This part carries the wrist-roll reducer on the end of a robot's hand. Origin: the roll axis and the reducer's seat; z points to the gripper.

- Reducer: flange 84 mm across and 7 mm thick, twelve M3 screws on 74 mm; body 64 mm, reaching 28.5 mm back. A 54 mm gear follows behind it.
- Pinion, 22 mm across, beside the gear at x = y = 25.5, between z = -43.5 and -35.5, with its hub behind.
- Hand's face at z = -52, 114 × 90 mm, but only 112 mm wide over the last 10 mm at -y: M4 threads at (±50, ±22), 6 mm dowels at (-36, 32) and (36, -32).
- On that face, the heads of two motors' M3 cap screws, 3 mm high: four on a 25 mm circle round the roll axis, four on another round the pinion's axis.
- Front cover at z = 10: M3 screws at (±51, ±39).
- Camera on the +y side: M4 screws at x = 41, z = -45 and 3.
- Load: 10 kg held 255 mm ahead of the seat, and 30 N m of roll torque.
- Outdoors; 40 a year.

The load gives about 30 N m at the hand's face, some 200 N on the worst M4 screw, so strength is easy and room decides the shape. I mill a 62 mm block of 6061 from both sides, with the hand's own 114 by 90 mm outline.

From the front, a recess 84.5 mm across and 10 mm deep takes the flange. Its wall is 2.75 mm in the middle of the two 114 mm sides. The 7 mm flange and the 3 mm heads of its screws fill the depth exactly, which would leave no gap under a flat cover, and it could rest on the heads instead of on the rim. The rim has to stay at z = 10, so I ask the cover's designer for a relief in its underside, 0.5 mm deep and 82 mm across. The heads reach 79.5 mm across, so they then lie within it with 0.5 mm above them, and the cover rests on the whole rim. The model below has only the housing, so the relief must be in the cover's own drawing before the cover is made. A 64 mm bore runs right through, centres the reducer's body and leaves room for the gear. From the back, a 33 mm pocket breaks into that bore, so that the pinion can mesh; it also clears the screw heads round the pinion's axis, which reach 30.5 mm across.

The four M4 screws are sunk 33.5 mm, which lets them be 35 mm long instead of going through the whole block. One dowel hole is 6 mm and locates; the other is 6.1 mm and only stops turning, so the two never fight.

The part in build123d (millimetres):

```python
"""Roll housing."""

from collections import namedtuple
from math import cos, hypot, pi, radians, sin
from build123d import *

PITCH = {3: 0.5, 4: 0.7, 5: 0.8, 6: 1, 8: 1.25, 10: 1.5, 12: 1.5, 16: 1.5}  # ISO 261; M12 and M16 are gland threads, EN 60423
CLEAR = {3: 3.4, 4: 4.5, 5: 5.5, 6: 6.6, 8: 9, 10: 11, 16: 16.5}  # ISO 273; 16.5 is a gland's hole
LEAD_IN = 0.5
Reducer = namedtuple("Reducer", "size ratio od flange pcd m body depth out length bore shaft out_d out_pcd out_n out_m in_d in_pcd in_m grams")
SIZE_17 = Reducer(17, 100, 84, 7, 74, 3, 64, 28.5, 20, 56.5, 19, 24, 54, 40, 12, 3, 32, 25.5, 3, (680, 200, 120))
HAND_W = 114
HAND_T = 90
HAND_STEP, HAND_STEP_W = 1, 10
HAND_CAMERA_X = 41
HAND_CAMERA_Z = -21
ROLL_SEAT, ROLL_LIP, ROLL_SCREWS = 52, 10, [(x, y) for x in (-50, 50) for y in (-22, 22)]
ROLL_DOWELS = [(-36, 32), (36, -32)]
ROLL_COVER_SCREWS = [(x, y) for x in (-51, 51) for y in (-39, 39)]
MODULE = 1
PINION_TEETH = 20
GEAR_TEETH = 52
ROLL_MOTOR_AT = (MODULE * (PINION_TEETH + GEAR_TEETH) / 2 * cos(pi / 4),) * 2
CAMERA_FEET = [(-24, 0), (24, 0)]


def frame(origin, z=(0, 0, 1), x=None):
    return Plane(origin, x_dir=x, z_dir=z).location


def spots(points, z=0, down=False):
    """Places on a level face, each with its z axis out of the metal."""
    return [Location((x, y, z), (180 * down, 0, 0)) for x, y in points]


def polar(r, angle):
    return r * cos(radians(angle)), r * sin(radians(angle))


def ring(pcd, count, z=0, start=0, down=False):
    return spots([polar(pcd / 2, start + 360 * k / count) for k in range(count)], z, down)


def figure(points):
    """A polygon; a third number rounds that corner."""
    turn = sum(a[0] * b[1] - a[1] * b[0] for a, b in zip(points, [*points[1:], points[0]]))
    with BuildSketch(mode=Mode.PRIVATE) as shape:
        Polygon(*[p[:2] for p in (points if turn > 0 else points[::-1])], align=None)
        for x, y, r in (p for p in points if len(p) > 2):
            fillet(shape.vertices().sort_by_distance((x, y, 0))[0], r)
    return shape.sketch


def both_sides(points):
    return [*points, *((-p[0], *p[1:]) for p in points[::-1])]


def prism(points, z0, z1, plane=Plane.XY, mode=Mode.ADD):
    extrude(plane.offset(z0) * figure(points), z1 - z0, dir=plane.z_dir, mode=mode)


def spun(profile, at=Location(), mode=Mode.ADD):
    """Revolves (radius, z) corners about z; a third number rounds that corner, or chamfers it if negative."""
    points = []
    for before, p, after in zip([profile[-1], *profile], profile, [*profile[1:], profile[0]]):
        if len(p) > 2 and p[2] < 0:
            points += [tuple(p[i] - p[2] * (q[i] - p[i]) / hypot(q[0] - p[0], q[1] - p[1]) for i in (0, 1)) for q in (before, after)]
        else:
            points.append(p)
    revolve(at * (Plane.XZ * figure(points)), Axis.Z.located(at), mode=mode)


def puck(d, z0, z1, at=Location(), mode=Mode.ADD):
    with Locations(at * Pos(0, 0, (z0 + z1) / 2)):
        Cylinder(d / 2, abs(z1 - z0), mode=mode)


def drill(places, d, depth):
    with Locations(*places):
        Cylinder(d / 2, depth, align=(Align.CENTER, Align.CENTER, Align.MAX), mode=Mode.SUBTRACT)


def tap(places, m, depth, pitches=3):
    """A blind thread, drilled so many pitches deeper."""
    drill(places, round(m - PITCH[m] + 0.01, 1), depth + pitches * PITCH[m])
    drill(places, m, depth)


def dowel_pair(places, depth):
    """For two 6 mm dowels: the first locates, the second only stops turning."""
    for place, d in zip(places, (6, 6.1)):
        drill([place], d, depth)


CUT, BREAK = Mode.SUBTRACT, -LEAD_IN


def input_z(gear):
    return gear.out + 1 - gear.length


ROLL_OUTLINE = both_sides([(HAND_W / 2, HAND_T / 2), (HAND_W / 2, HAND_STEP_W - HAND_T / 2), (HAND_W / 2 - HAND_STEP, HAND_STEP_W - HAND_T / 2 - 3, 12), (HAND_W / 2 - HAND_STEP, -HAND_T / 2)])
HAND_CAMERA = frame((HAND_CAMERA_X, HAND_T / 2, HAND_CAMERA_Z), (0, 1, 0), (0, 0, 1))  # on a corner, so that it sees past the links with the jaws level or upright

gear = SIZE_17
with BuildPart() as housing:
    prism(ROLL_OUTLINE, -ROLL_SEAT, ROLL_LIP)
    spun([(0, ROLL_LIP), (gear.od / 2 + 0.25, ROLL_LIP), (gear.od / 2 + 0.25, 0), (gear.body / 2, 0, BREAK), (gear.body / 2, -ROLL_SEAT), (0, -ROLL_SEAT)], mode=CUT)
    puck(33, -ROLL_SEAT, input_z(gear) + 3, Pos(ROLL_MOTOR_AT), CUT)
    tap(ring(gear.pcd, 12, 0, 15), gear.m, 7)
    dowel_pair(spots(ROLL_DOWELS, -ROLL_SEAT, True), 9)
    drill(spots(ROLL_SCREWS, ROLL_LIP), CLEAR[4], ROLL_LIP + ROLL_SEAT)
    drill(spots(ROLL_SCREWS, ROLL_LIP), 8.5, ROLL_LIP + ROLL_SEAT - 28.5)
    tap([HAND_CAMERA * p for p in spots(CAMERA_FEET)], 4, 6.5)
    tap(spots(ROLL_COVER_SCREWS, ROLL_LIP), 3, 7)

result = housing.part
```
